- Keeps a small sprung anvil from falling out of its pocket, and is its lower stop.
- Datum: pocket centre, on the flat underside of the plate that holds it.
- Pocket mouth: 6.7 mm across by 9.1 mm long.
- Anvil: 6.6 x 9 mm inside the pocket, 6.6 x 7.4 mm where it comes out below. It must pass freely, since the pocket alone guides it.
- M2 threads in the underside, 8.3 mm to each side of the centre, lengthwise.
- Steel jaws stand 5.0 mm from the centre on both sides.
- A glass fibre crosses 3.5 mm below the underside, and a blade's edge passes lengthwise under the centre at the same height. Neither may be touched.
- Load: 1 N from the anvil's spring, with a light knock at each of 40,000 drops.
- 2,000 a year.

A flat frame does this job, so it is laser cut from 1.21 mm 304 stainless sheet with no bends. At 1 N, strength decides nothing; room does.

The opening is 7.2 x 8.0 mm. That leaves 0.3 mm round the anvil's lower part, so the frame never guides it, and still catches 0.5 mm of the shoulder at each end.

Outside it is 9.4 mm wide, 0.3 mm clear of each jaw. The strips beside the opening are then 1.1 mm wide, close to the sheet's thickness and still easy to cut.

The ends reach out to the two threads and have 2.2 mm holes. With low button heads of 1.3 mm the stack is 2.5 mm high, which leaves 1 mm over the passing blade. Ordinary cap heads, 2 mm high, would leave only 0.3 mm.

The model, in FreeCAD:

```python
"""Anvil guide. z = 0 is its lower face, below the pocket's centre; its upper face, at z = GUIDE_T, lies on the plate's underside."""

import FreeCAD as App
import Part
from FreeCAD import Vector

M2_CLEAR = 2.2
ANVIL_W = 6.6
ANVIL_L = 9
ANVIL_STEP = 0.8
ANVIL_END = ANVIL_L / 2 - ANVIL_STEP
GUIDE_T, GUIDE_W, GUIDE_SCREW_Y, GUIDE_PLAY = 1.21, 9.4, 8.3, 0.3


def rounded_block(width, length, radius):
    block = Part.makeBox(width, length, GUIDE_T, Vector(-width / 2, -length / 2, 0))
    upright = [e for e in block.Edges if abs(e.tangentAt(e.FirstParameter).z) > 0.99]
    return block.makeFillet(radius, upright)


window = rounded_block(ANVIL_W + 2 * GUIDE_PLAY, 2 * (ANVIL_END + GUIDE_PLAY), 0.8)

guide = rounded_block(GUIDE_W, 2 * GUIDE_SCREW_Y + 4.6, 2).cut(window)
for y in (-GUIDE_SCREW_Y, GUIDE_SCREW_Y):
    guide = guide.cut(Part.makeCylinder(M2_CLEAR / 2, GUIDE_T + 2, Vector(0, y, -1)))

result = guide
Part.show(result)
```
